On the flat side of a servo motor, this piece covers the wire joints and holds the power lead, which leaves forward. Take the flat as height zero and the front edge as length zero: M2 threads lie at 11 mm, 5.8 mm to each side, and at 38.25 mm in the middle; solder joints at 18 mm stand 5 mm high, an earth screw at 30.5 mm stands 5.1 mm high, and the next housing begins at 44.25 mm. A gasket with a 1 mm bead must close to 0.75 mm. The 6.6 mm lead runs 6.05 mm above the flat, in a rubber bush 4.3 mm long, whose first 1.7 mm is a neck 8.6 mm wide and the rest a flange 10.2 mm wide; behind it a hexagonal ring, 8.4 mm across flats and 2 mm long, is crimped on the jacket and must take a 50 N pull and twist. Height is limited to 17 mm. Oil mist, 90 °C, 20,000 a year.

The lead needs height at the front; the earth screw needs much less. The cover is 11.7 mm high in front and falls to 5.4 mm at its tail, 42 mm long and 20 mm wide, with 1.5 mm walls. Glass-filled PBT is stiff enough to press a gasket with three screws.

- Round feet, 0.75 mm long, stand on the flat at each screw. They stop the gasket's squeeze at the right gap and keep screw load off the rubber.
- The front wall has an arch 8.2 mm wide, which squeezes the bush's 8.6 mm neck as the cover closes.
- Behind the bush hangs a bulkhead about 1.2 mm thick at the lead's height, open only 6.9 mm for the lead. The crimped ring bears on it when the lead is pulled.
- Two cheeks, 8.6 mm apart at the lead's height, lie along the ring's flats and stop twist.
- Screw heads sit in open-sided pockets, 4 mm above the rim.

Everything opens toward the rim or the top, so the mould needs no side cores.

The part in CadQuery (millimetres):

```python
"""Outlet cover. X = 0 is its front edge; Z = 0 is its rim, 0.75 mm above the motor's flat."""

import cadquery as cq
from math import radians, tan

CLEAR = {2: 2.4, 2.5: 2.9, 3: 3.4}
CAST_DRAFT = 1
GASKET_GAP = 0.75
MOULD_DRAFT = 0.75
POWER_CRIMP = 8.4
CRIMP_L = 2
CRIMP_PLAY, JACKET_PLAY = 0.2, 0.3
OUTLET_L = 42
OUTLET_W = 20
OUTLET_H = 11.7
OUTLET_FLAT, OUTLET_TAIL_H, OUTLET_WALL, OUTLET_R, OUTLET_LEAN = 13.5, 5.4, 1.5, 2.5, 5
OUTLET_SCREWS = ((11, 5.8, 90), (11, -5.8, -90), (38.25, 0, 0))  # place and the way its pocket opens
OUTLET_SEAT, OUTLET_POCKET, OUTLET_BOSS, OUTLET_FOOT = 4, 4.8, 7, 4
LEAD_H = 5.3
ARCH_D = 8.2
ARCH_L = 4.3
BUSH_NECK = OUTLET_WALL + 0.2
BULKHEAD_T = 1.2  # behind the bush
CRIMP_X = ARCH_L + BULKHEAD_T + CRIMP_PLAY
POWER_LEAD_D = 6.6


def open_slot(width, length):
    """A slot with its round end at the origin, running out along +X."""
    return (
        cq.Workplane("XY")
        .moveTo(0, -width / 2)
        .lineTo(length, -width / 2)
        .lineTo(length, width / 2)
        .lineTo(0, width / 2)
        .threePointArc((-width / 2, 0), (0, -width / 2))
        .close()
    )


def outlet_shape(inset=0):
    """The power outlet cover's outside, or the room within it. X runs to the motor's rear, Z away from its flat."""
    lean, draft = tan(radians(OUTLET_LEAN)), tan(radians(CAST_DRAFT))
    high, tail, half = OUTLET_H - inset, OUTLET_TAIL_H - inset, OUTLET_W / 2 - inset
    across = (
        cq.Workplane("YZ")
        .polyline([(-half, 0), (half, 0), (half - OUTLET_H * lean, OUTLET_H), (OUTLET_H * lean - half, OUTLET_H)])
        .close()
        .extrude(OUTLET_L)
    )
    return (
        cq.Workplane("XZ")
        .polyline([(inset, 0), (OUTLET_L - inset, 0), (OUTLET_L - inset - tail * lean, tail), (OUTLET_FLAT, high), (inset + high * draft, high)])
        .close()
        .extrude(half, both=True)
        .edges(cq.selectors.NearestToPointSelector((OUTLET_FLAT, 0, high)))
        .fillet(15)
        .intersect(across)
        .edges()
        .filter(lambda e: abs(e.Center().y) > 1 and e.BoundingBox().zmin > 1)
        .fillet(OUTLET_R - inset)
    )


def cut_screw_slots(body, width, z=0):
    """Cut a drafted slot at each screw, from z upward."""
    slot = open_slot(width, OUTLET_BOSS).extrude(OUTLET_H, taper=-MOULD_DRAFT)
    for x, y, way in OUTLET_SCREWS:
        body = body.cut(slot.rotate((0, 0, 0), (0, 0, 1), way).translate((x, y, z)))
    return body


def doorway(width, x, length):
    """An arch that widens toward the cover's rim."""
    spread = LEAD_H * tan(radians(CAST_DRAFT))
    return (
        cq.Workplane("YZ", origin=(x, 0, 0))
        .moveTo(-width / 2 - spread, 0)
        .lineTo(width / 2 + spread, 0)
        .lineTo(width / 2, LEAD_H)
        .threePointArc((0, LEAD_H + width / 2), (-width / 2, LEAD_H))
        .close()
        .extrude(length)
    )


def outlet_room():
    """What the mould's core takes out: the room, less the screw bosses and the crimp ring's bulkhead and cheeks, and the arches for bush and lead."""
    cheek = (POWER_CRIMP + CRIMP_PLAY) / 2 + LEAD_H * tan(radians(MOULD_DRAFT))
    bulkhead = (
        cq.Workplane("XY")
        .moveTo(ARCH_L + CRIMP_PLAY / 2, 0)
        .rect(BULKHEAD_T - CRIMP_PLAY / 2, OUTLET_W, centered=(False, True))
        .extrude(OUTLET_H, taper=-MOULD_DRAFT)
    )
    cheeks = (
        cq.Workplane("XY")
        .pushPoints([(CRIMP_X + CRIMP_L / 2, s * (cheek + BULKHEAD_T / 2)) for s in (-1, 1)])
        .rect(2 * CRIMP_L, BULKHEAD_T)
        .extrude(OUTLET_H, taper=-MOULD_DRAFT)
    )
    return (
        cut_screw_slots(outlet_shape(OUTLET_WALL), OUTLET_BOSS)
        .cut(bulkhead.union(cheeks))
        .union(doorway(ARCH_D, 0, OUTLET_WALL + 0.5))
        .union(doorway(POWER_LEAD_D + JACKET_PLAY, BUSH_NECK, CRIMP_X - BUSH_NECK))
    )


cover = outlet_shape().cut(outlet_room())

# feet that limit the gasket's squeeze
feet = (
    cq.Workplane("XY")
    .pushPoints([(x, y) for x, y, way in OUTLET_SCREWS])
    .circle(OUTLET_FOOT / 2)
    .extrude(-GASKET_GAP)
)
cover = cut_screw_slots(cover.union(feet), OUTLET_POCKET, OUTLET_SEAT)

for x, y, way in OUTLET_SCREWS:
    cover = cover.cut(
        cq.Workplane(obj=cq.Solid.makeCone(CLEAR[2] / 2, CLEAR[2] / 2 - 0.05, OUTLET_SEAT + GASKET_GAP, cq.Vector(x, y, -GASKET_GAP)))
    )

result = cover
```
